An umbrella holder is to hang on the left of a golf trolley's handle. Needed is the clamp half that carries its pivot. The datum is the tube's axis, at a 6.2 mm hole in its left side.

- Tube: 25 mm outside, 2 mm wall; it rises 21° toward the golfer.
- The other clamp half closes from the right with four M3 screws, 21.7 mm above and below the axis and 13 mm to each side along the tube. The nuts go in this part.
- Pivot: an M6 bolt parallel to the tube, 48 mm to the left and 2 mm up.
- The next link has a ring of 24 face teeth, from 15.6 to 18.4 mm radius, whose pitch plane is 20.5 mm up the handle.
- A keypad begins 33 mm up the handle.
- Wind moment: 5 N m, about pivot or tube.
- Sun and rain; 3,000 a year.

Teeth, nut seats and a saddle for the tube in one piece call for moulding, and the clamp and bolt loads call for glass-filled nylon. The body is 38 mm long, hollow from the toothed end, with 2.6 mm walls so that it cools evenly.

At the pivot, 5 N m on a 17 mm radius is about 290 N, shared by the teeth. Four ribs carry the bolt's pull from its column out to the ring. The bolt's head sinks into the far end.

Friction alone might let the clamp turn on a painted tube. A 6 mm peg in the saddle enters the tube's hole and goes through its wall. Without any friction it would see 5 / 0.0125 = 400 N, about 15 MPa in shear.

The clamping face stops 0.75 mm short of the tube's axis, so the screws pull on the tube before the halves meet. Behind a 4 mm flange, ribs keep the square nuts from turning. A thin fin runs along the top.

The hollow opens up the slope: without a drain, rain stands up to 12 mm deep at its closed end and covers a steel nut. So the closed end has a 4 mm hole, 9 mm to the left of the tube's axis and 22.4 mm below it. The toothed ring and its ribs part off four more pockets round the bolt's column, and rain that seeps past the teeth would stand in them too. Each has a 4 mm hole of its own through the closed end, close to its lowest point; the upper one has two, as the seat of the bolt's head parts its floor into two low corners. Less than 1.5 mm of water stays in the pockets' corners, where there is only nylon. The mould's core forms all six holes.

CAD program (build123d, mm):

```python
"""Bracket. The origin is on the tube's axis at the toothed end, 19 mm up the handle from the tube's hole; x points left, y up and z down the handle."""

import math
from build123d import *

DRAFT = 1
FINE_DRAFT = 0.6  # on deep walls, and where a nut or a screw head bears
CLEAR = {3: 3.4, 4: 4.5, 5: 5.5, 6: 6.6, 8: 9}  # clearance holes of metric screws
NUT = {3: (5.5, 2.4), 4: (7, 3.2), 5: (8, 4.7), 6: (10, 5.2)}  # across flats, height; this part's M3 nuts are square


def sin(degrees):
    return math.sin(math.radians(degrees))


def cos(degrees):
    return math.cos(math.radians(degrees))


def tan(degrees):
    return math.tan(math.radians(degrees))


FLIP = Rot(180, 0, 0)
MAST_D = 25
BRACKET_W = 38
BRACKET_HALF = 27.5
BRACKET_WALL = 2.6
BRACKET_SPLIT = 0.75
BRACKET_FLANGE = 4
BRACKET_SCREWS = (13, 21.7)  # along and across the tube
BRACKET_LOBE, BRACKET_LOBE_R, BRACKET_FIN = (48, 2), 19, (26, 2.6, 31)  # fin: place, thickness, top
BRACKET_PEG = (6, 2.5)  # keys the bracket to the tube
BRACKET_DRAINS = ((9, -22.4), (48, -11.1), (36.8, -4.8), (59.2, -4.8), (43.2, 11.2), (52.8, 11.2))  # of the hollow, then of the pockets below, beside and above the bolt
ROSETTE_TEETH = 24
ROSETTE_H = 1.5
ROSETTES = {"knuckle": (15.6, 18.4), "umbrella": (10.5, 14.5), "scorecard": (7, 10.6)}
LOW = (Align.CENTER, Align.CENTER, Align.MIN)
HIGH = (Align.CENTER, Align.CENTER, Align.MAX)
ALONG_X = (0, 90, 0)


def half_section(*points):
    """The (radius, z) outline of a round piece."""
    with BuildSketch(Plane.XZ) as section:
        Polygon(*points, align=None)
    return section.sketch


def ring_wall(inner, outer, root, tip, draft=FINE_DRAFT):
    """The section of a moulded ring that stands on z = root and thins toward z = tip."""
    lean = abs(tip - root) * tan(draft)
    return half_section((inner, root), (outer, root), (outer - lean, tip), (inner + lean if inner else 0, tip))


def cored_hole(size, narrow, *mouths):
    """The room of a moulded hole: it has its size at z = narrow, and widens to each mouth."""
    with BuildPart() as hole:
        revolve(half_section((0, min(narrow, *mouths)), *[(size / 2 + abs(z - narrow) * tan(FINE_DRAFT), z) for z in sorted((narrow, *mouths))], (0, max(narrow, *mouths))))
    return hole.part


def face_teeth(inner, outer, teeth=ROSETTE_TEETH, flank=45, base=ROSETTE_H + 0.5):
    """A ring of face teeth about the pitch plane z = 0. It meshes with its like, turned over about x."""
    slope = math.degrees(math.asin(tan(90 / teeth) / tan(flank)))
    depth = inner * sin(slope)
    groove = Plane(origin=(0, 0, 0), x_dir=(0, 1, 0), z_dir=(cos(slope), 0, -sin(slope))).offset(inner / 2)
    with BuildPart() as cutter:
        with BuildSketch(groove):
            Polygon(*[(side * rise * tan(flank), rise) for side, rise in ((-1, 0.25 * depth), (1, 0.25 * depth), (1, 3 * depth), (-1, 3 * depth))], align=None)
        extrude(amount=outer)
    with BuildPart() as ring:
        revolve(ring_wall(inner, outer, -base, 0.55 * depth, DRAFT))
        with PolarLocations(0, teeth, start_angle=90 / teeth):
            add(cutter.part, mode=Mode.SUBTRACT)
    return ring.part


lobe_x, lobe_y = BRACKET_LOBE
inner, outer = ROSETTES["knuckle"]
with BuildSketch() as outline:
    with BuildLine():
        nose = CenterArc(BRACKET_LOBE, BRACKET_LOBE_R, -82, 160)
        Polyline(nose @ 1, (16, BRACKET_HALF), (BRACKET_SPLIT - 1, BRACKET_HALF), (BRACKET_SPLIT - 1, -BRACKET_HALF), (12, -BRACKET_HALF))
        RadiusArc((12, -BRACKET_HALF), nose @ 0, 120)
    make_face()
with BuildPart() as bracket:
    extrude(outline.sketch, BRACKET_W, dir=(0, 0, 1), taper=FINE_DRAFT)
    fillet(bracket.edges().group_by(Axis.Z)[-1], 2.5)
    with BuildSketch():
        with Locations((BRACKET_FIN[0], BRACKET_FIN[2])):
            Rectangle(BRACKET_FIN[1], BRACKET_FIN[2] / 4, align=(Align.CENTER, Align.MAX))
    extrude(amount=BRACKET_W - 4, taper=FINE_DRAFT)
    with BuildSketch():
        offset(outline.sketch, -BRACKET_WALL)
        Rectangle(2 * (BRACKET_SPLIT + BRACKET_FLANGE), 3 * BRACKET_HALF, mode=Mode.SUBTRACT)
        Circle(MAST_D / 2 + 3, mode=Mode.SUBTRACT)
        with GridLocations(0, 2 * BRACKET_SCREWS[1] - NUT[3][0] - 2.1, 1, 2):  # ribs that keep the nuts from turning
            Rectangle(2 * (BRACKET_SPLIT + BRACKET_FLANGE + NUT[3][1]), 1.2, mode=Mode.SUBTRACT)
        with Locations(BRACKET_LOBE):
            Circle(outer, mode=Mode.SUBTRACT)
            Circle(inner)
            with PolarLocations(inner / 2, 4, 45):  # ribs carry the bolt's pull to the teeth
                Rectangle(inner + 1, 1.2, mode=Mode.SUBTRACT)
    extrude(amount=BRACKET_W - BRACKET_WALL, taper=FINE_DRAFT, mode=Mode.SUBTRACT)
    with Locations(Pos(lobe_x, lobe_y, -ROSETTE_H) * FLIP):
        add(face_teeth(inner, outer))
    with Locations((lobe_x, lobe_y, BRACKET_W - 1)):
        Cone(5.6, 6, BRACKET_W - 1, align=HIGH)
        Cone(8, 8.2, 8, align=HIGH)
    with Locations((lobe_x, lobe_y, BRACKET_W)):
        Cone(5.4, 5.6, 6, align=HIGH, mode=Mode.SUBTRACT)
        add(cored_hole(CLEAR[6], -6, -BRACKET_W), mode=Mode.SUBTRACT)
    with Locations(*[(x, y, BRACKET_W + 1) for x, y in BRACKET_DRAINS]):  # drains through the closed end, which lies lowest
        Cone(2.05, 2, BRACKET_WALL + 2, align=HIGH, mode=Mode.SUBTRACT)
    split(bisect_by=Plane.YZ.offset(BRACKET_SPLIT))
    Cylinder(MAST_D / 2, 3 * BRACKET_W, mode=Mode.SUBTRACT)
    with Locations((MAST_D / 2 - BRACKET_PEG[1], 0, BRACKET_W / 2)):
        Cone(BRACKET_PEG[0] / 2 - 0.1, BRACKET_PEG[0] / 2, BRACKET_PEG[1] + 0.5, rotation=ALONG_X, align=LOW)
    with Locations(Plane.YZ.offset(BRACKET_SPLIT).shift_origin((BRACKET_SPLIT, 0, BRACKET_W / 2))):
        with GridLocations(2 * BRACKET_SCREWS[1], 2 * BRACKET_SCREWS[0], 2, 2):
            Cylinder(CLEAR[3] / 2, 2 * BRACKET_FLANGE + 2, mode=Mode.SUBTRACT)

result = bracket.part
```
